A belt drive runs on the left side of a robot's shoulder and needs a cover that a technician can take off. Positions are from the shoulder's swing axis (forward, up) and heights from the shoulder's milled side face.

- Five M3 threads in the face at (10, 61), (−61, −55), (−128, −155), (27, −155) and (22, −72).
- The face's edge is a 67 mm radius round the axis, widening to a foot from −135 to +35, 163 mm below it. The cover should follow that edge.
- Under it: a pulley on the axis, 45 mm across, its shaft end 16 mm high, and a flanged one of 49 mm at (−16, −116), 15.5 mm high, with the belt between them. Round the first, a bearing cap 107 mm across stands 2 mm high, and its screw heads 6 mm.
- It may stand out 40 mm at most.
- It gets leaned on and knocked. In plain sight, indoors, 400 a year.

A flat lid would clear the pulleys, but a flat plate this size drums and dents. I give it a crown instead: part of a cylinder of 400 mm radius, tilted 15° so that its crest runs close to both pulleys. At the crest it stands 23.5 mm out. With a 3.5 mm wall the inside is still 2.5 mm clear of the far edge of the lower pulley's flange.

Sand casting in A356 makes that curved shell from a simple pattern, with 1.1° of draft on the sides and the outer edge rounded to 5.5 mm.

Each screw has a boss inside and a 9 mm wide notch outside, which opens toward the nearest edge. The notch floor is 7 mm above the face, so an M3 × 12 gets 5 mm of thread and its head stays below the skin. After casting, only the rim, the five holes and the notches are milled.

CAD program (CadQuery, mm):

```python
"""Shoulder cover left.

x is forward, y to the left and z up. The shoulder's swing axis lies at x = 50, z = 350, and its milled side face at y = 70.
"""

import math
import cadquery as cq

SHOULDER_HEIGHT = 350
SHOULDER_OFFSET = 50
DRAFT = 1.1  # degrees, on the sides; the bosses have twice that
SLOPE = math.tan(math.radians(DRAFT))
COVER_WALL = 3.5
DRUM_R = 67
SHOULDER_UNDER = 187
SHOULDER_SIDE = [(SHOULDER_OFFSET, SHOULDER_HEIGHT, DRUM_R), (-60, 291, -43), (-57, 221, 24), (-76, SHOULDER_UNDER + 9, 9), (75, SHOULDER_UNDER + 10, 10), (120, 263, -44)]
SHOULDER_SEAM = 70
SHOULDER_CROWN = 93.5
CROWN_R = 400
CROWN_LEAN = 15
CLEAR = {3: 3.4, 4: 4.5, 5: 5.5, 6: 6.6, 8: 9}
NOTCH = 9
SHOULDER_COVER_SCREWS = [(60, 411), (-11, 295), (-78, 195), (77, 195), (72, 278)]
SHOULDER_NOTCHES = (80, 185, 215, -35, -15)  # the way in which each screw's notch opens
SHOULDER_COVER_SEAT = 77


def chain(circles, y, grow=0.0):
    """A wire at y that runs anticlockwise round the circles (x, z, radius) and along their tangents."""
    circles = [(u, v, r + grow) for u, v, r in circles]
    headings = []
    for (u0, v0, r0), (u1, v1, r1) in zip(circles, circles[1:] + circles[:1]):
        sine = (r1 - r0) / math.hypot(u1 - u0, v1 - v0)
        headings.append(math.atan2(v1 - v0, u1 - u0) - math.asin(sine))
    wire = cq.Workplane("XZ", origin=(0, y, 0))
    for k, (u, v, r) in enumerate(circles):
        come, go = headings[k - 1], headings[k]
        turn = (go - come) % math.tau if r > 0 else -((come - go) % math.tau)
        start, middle, end = [(u + r * math.sin(a), v - r * math.cos(a)) for a in (come, come + turn / 2, go)]
        wire = wire.lineTo(*start) if k else wire.moveTo(*start)
        wire = wire.threePointArc(middle, end)
    return wire.close()


def stack(circles, levels):
    """A solid through the outline at each (y, growth)."""
    wires = [chain(circles, y, grow).val() for y, grow in levels]
    return cq.Workplane(obj=cq.Solid.makeLoft(wires, True))


def crown(inset=0.0):
    """The large, leaning cylinder that the faces of the left shoulder cover lie on."""
    lean = math.radians(CROWN_LEAN)
    axis = cq.Plane((SHOULDER_OFFSET, SHOULDER_CROWN - CROWN_R, SHOULDER_HEIGHT), (0, -1, 0), (math.sin(lean), 0, math.cos(lean)))
    return cq.Workplane(axis).workplane(offset=-260).circle(CROWN_R - inset).extrude(380)


def shoulder_cover_skin(inset=0.0, rim=SHOULDER_SEAM):
    levels = [(y, (SHOULDER_SEAM - y) * SLOPE - inset) for y in (SHOULDER_CROWN + 5, rim)]
    return (
        stack(SHOULDER_SIDE, levels)
        .intersect(crown(inset))
        .edges()
        .filter(lambda e: e.BoundingBox().ymin > rim + 1)
        .fillet(5.5 - inset)
    )


def notches(screws, ways, radius, length=7):
    return [[(u, v, radius), (u + length * math.cos(math.radians(way)), v + length * math.sin(math.radians(way)), radius)] for (u, v), way in zip(screws, ways)]


def make_shoulder_cover_left():
    # the room inside, less the bosses for the screws
    room = shoulder_cover_skin(COVER_WALL, SHOULDER_SEAM - 3)
    foot = SHOULDER_SEAM - 4
    for boss in notches(SHOULDER_COVER_SCREWS, SHOULDER_NOTCHES, 6, 12):
        room = room.cut(stack(boss, [(foot, 0), (SHOULDER_CROWN, (SHOULDER_CROWN - foot) * SLOPE * 2)]))
    cover = shoulder_cover_skin().cut(room)

    # notch for a screw
    for notch in notches(SHOULDER_COVER_SCREWS, SHOULDER_NOTCHES, NOTCH / 2):
        cover = cover.cut(chain(notch, SHOULDER_COVER_SEAT).extrude(SHOULDER_COVER_SEAT - SHOULDER_CROWN - 0.5))

    # screw holes
    holes = (
        cq.Workplane("XZ", origin=(0, SHOULDER_COVER_SEAT + 0.5, 0))
        .pushPoints(SHOULDER_COVER_SCREWS)
        .circle(CLEAR[3] / 2)
        .extrude(SHOULDER_COVER_SEAT - SHOULDER_SEAM + 1)
    )
    return cover.cut(holes)


result = make_shoulder_cover_left()
```
